- Four hydraulic pumps hang in a row from a diesel engine's flywheel housing. This support carries their free end, so that the flange doesn't bear all the weight.
- Below: a rubber mount with a flat top 76 mm across and a central M12 thread, which takes a bolt from above. Datum: the middle of that top face.
- Above: two lugs on the pump casing, undersides 128 mm over the datum, with 11 mm holes 105 mm to either side. Their bolts also go in from above.
- Load: 75 kg at rest, three times that on rough ground.
- Engine vibration, oil, up to about 100 °C.
- 30 a year.

Both joints are bolted from above, so the support must be open at the top. I bend one flat bar into a trough: a base on the mount, two steep legs, and two ears turned outward under the lugs. It needs no weld that vibration could crack.

The bar is S355, 60 × 8 mm, cut by laser and bent with an inside radius of 18 mm, more than twice its thickness. At 3 g each ear carries 1.1 kN. The base lies flat on the mount only to 27 mm from its middle, where the bends begin. From there to the lug's bolt is 78 mm, so the base sees 1,100 × 78 / (46.5 × 8² / 6) = 173 MPa beside its bolt hole, just under half of yield.

The ears are tapped M10, because a nut beneath them would be out of reach once the pumps are in. The base has a 13.5 mm hole for the M12 bolt, which lets the stay shift a little to meet the lugs.

The model, in build123d:

```python
"""Pump stay. Carries the pumps' tail on a mount like the engine's; 65 Nm are left on their flange."""

import math
from build123d import *

CLEAR = {3: 3.2, 5: 5.5, 6: 6.6, 8: 9, 10: 11, 12: 13.5, 16: 17.5}
FLOOR_Z = 260
ENGINE_AT, MOUNT_H = (500, 520), 50
PUMP_STAY_T = 8
PUMP_LUG_Z = (-82, -70)
PUMP_LUG_PITCH = 210
PUMP_STAY_W, PUMP_STAY_BEND, PUMP_STAY_H = 60, 22, ENGINE_AT[1] + PUMP_LUG_Z[0] - FLOOR_Z - MOUNT_H - PUMP_STAY_T


def outline(points, mode=Mode.ADD):
    """A closed outline; a third number rounds that corner."""
    with BuildSketch() as sketch:
        Polygon(*[p[:2] for p in points], align=None)
        for x, y, *radius in points:
            if radius:
                fillet(sketch.vertices().sort_by_distance((x, y, 0))[0], radius[0])
    add(sketch.sketch, mode=mode)


def beside(line, gap):
    """The line that runs gap to the left of another, its radii following."""
    ways = [(Vector(*b[:2]) - Vector(*a[:2])).normalized() for a, b in zip(line, line[1:])]
    out = []
    for (x, y, *radius), a, b in zip(line, [ways[0], *ways], [*ways, ways[-1]]):
        step = (a + b) * (gap / (1 + a.dot(b)))
        out.append((x - step.Y, y + step.X, *(r - gap * math.copysign(1, a.cross(b).Z) for r in radius)))
    return out


def folded(line, thickness):
    """The section of a bent sheet that lies to the left of the line."""
    outline(line + beside(line, thickness)[::-1])


def rod(d, start, end, mode=Mode.ADD):
    way = Vector(end) - Vector(start)
    with Locations(Plane(start, z_dir=way)):
        Cylinder(d / 2, way.length, align=(Align.CENTER, Align.CENTER, Align.MIN), mode=mode)


def bore(d, start, end):
    rod(d, start, end, Mode.SUBTRACT)


def polar(radius, angle):
    return radius * math.cos(math.radians(angle)), radius * math.sin(math.radians(angle))


def plus(a, b):
    return a[0] + b[0], a[1] + b[1]


def bolt_circle(pcd, count, centre=(0, 0), start=None):
    start = 180 / count if start is None else start
    return [plus(centre, polar(pcd / 2, start + 360 * k / count)) for k in range(count)]


def pump_stay_line():
    """The underside of the bent bar, as (y, z)."""
    half = [(50, 0, PUMP_STAY_BEND + PUMP_STAY_T / 2), (65, PUMP_STAY_H, PUMP_STAY_BEND - PUMP_STAY_T / 2), (PUMP_LUG_PITCH / 2 + 25, PUMP_STAY_H)]
    return [(-y, *rest) for y, *rest in half[::-1]] + half


with BuildPart() as p:
    with BuildSketch(Plane.YZ):
        folded(pump_stay_line(), PUMP_STAY_T)
    extrude(amount=PUMP_STAY_W / 2, both=True)
    bore(CLEAR[12], (0, 0, 0), (0, 0, PUMP_STAY_T))
    for x, y in bolt_circle(PUMP_LUG_PITCH, 2):
        bore(10, (x, y, PUMP_STAY_H), (x, y, PUMP_STAY_H + PUMP_STAY_T))

result = p.part
```
